Under each arm tip of a petrol spraying drone, one piece must carry the ignition module, the spray lance's clamp and the last stretch of fuel hose. The datum is the rotor axis, with x outward along the arm.

- It bolts up against two arm clamps, into M6 threads at (±48, ±34). A locating bolt passes at (48, 0). The clamps' own screws, at (±48, ±48), are tightened from below with a 5 mm key.
- Ignition module, 170 g: M4 at (0, ±18). Lance clamp: M4 at (-88, ±12).
- The 6 mm fuel hose arrives from the hub below the plate, near y = 24, and rises to a carburettor inlet near (0, 125).
- Hot tail pipes, 25 mm in diameter, hang at (±88, 92). Keep the hose 50 mm away.
- Leads pass at x = 0, y = -66 and y = 72.
- On half the arms the engine side is mirrored about the arm line.
- 300 a year.

The loads are light and everything sits on one plane, so I laser-cut 3 mm 6061-T6, then tumble and anodise it. Four lobes cover the clamp screws, with 8 mm holes for the key. Between the lobes the plate narrows to 88 mm, which lets the leads past.

A tail runs inward to x = -100 for the lance clamp. A tongue 30 mm wide reaches out to y = 144, with a 14 mm eye at (-21, 130) for the hose's grommet. Its near edge is at x = -6, clear of the lead at x = 0.

Two small holes take hose clips. One holds the hose at y = 24 where it passes the inner pipe. The gap there is 68 - 12.5 - 3 = 52.5 mm.

Apart from these two and the eye, the holes are symmetrical about the arm line, so the same plate turned over serves the mirrored engines. One part number covers all six arms.

The part in build123d (millimetres):

```python
"""Keel plate. It lies with its tongue under the carburettor. A key reaches the clamp screws through its lobes."""

import math
from build123d import *

CLEAR = {3: 3.4, 4: 4.5, 5: 5.5, 6: 6.6}
CLAMP_BOLT = 48
PLATE_BOLT = 34
DECK_T = 3
KEY_HOLE = 8
TIP_W = 128
TIP_WAIST = 44
TIP_CORNER = 16
KEEL_TAIL, KEEL_TAIL_W = 100, 2 * TIP_WAIST
TONGUE, TONGUE_X, TONGUE_EYE, EYE_D = (30, 144), -21, 130, 14  # the keel plate's tongue leads the fuel hose out between the tail pipes
HOSE_SIDE = 24
HOSE_OUT = -14
P_CLIP_REACH = 10
P_CLIPS = [(-68, HOSE_SIDE, 90), (HOSE_OUT, 72, 180)]  # each clip's eye, and the way to its screw
IGNITION_BOLT = 18
GRIP_AT = -88
GRIP_BOLT = 12


def sin(a):
    return math.sin(math.radians(a))


def cos(a):
    return math.cos(math.radians(a))


def corners(x, y):
    return [(sx * x, sy * y) for sx in (-1, 1) for sy in (-1, 1)]


def both(v):
    return -v, v


def tip_outline(screws_y, keel=False):
    """Four lobes over the clamp screws, with a waist that lets the leads pass."""
    with BuildSketch() as outline:
        Rectangle(TIP_W, TIP_W)
        with Locations(*[(0, y) for y in both(TIP_W / 2)]):
            Rectangle(TIP_W - 4 * TIP_CORNER, TIP_W - 2 * TIP_WAIST, mode=Mode.SUBTRACT)
        if keel:
            Rectangle(KEEL_TAIL, KEEL_TAIL_W, align=(Align.MAX, Align.CENTER))
            with Locations((TONGUE_X, 0)):
                Rectangle(*TONGUE, align=(Align.CENTER, Align.MIN))
        fillet(outline.vertices(), 8)
        with Locations(*corners(CLAMP_BOLT, screws_y), (CLAMP_BOLT, 0)):
            Circle(CLEAR[6] / 2, mode=Mode.SUBTRACT)
    return outline.sketch


IGNITION_SCREWS = [(0, y) for y in both(IGNITION_BOLT)]
GRIP_SCREWS = [(GRIP_AT, y) for y in both(GRIP_BOLT)]
P_CLIP_SCREWS = [(x + P_CLIP_REACH * cos(a), y + P_CLIP_REACH * sin(a)) for x, y, a in P_CLIPS]

with BuildPart() as plate:
    extrude(tip_outline(PLATE_BOLT, keel=True), DECK_T)
    with Locations(*IGNITION_SCREWS, *GRIP_SCREWS, *P_CLIP_SCREWS):
        Hole(CLEAR[4] / 2)
    with Locations(*corners(CLAMP_BOLT, CLAMP_BOLT)):
        Hole(KEY_HOLE / 2)
    with Locations((TONGUE_X, TONGUE_EYE)):
        Hole(EYE_D / 2)

result = plate.part
```
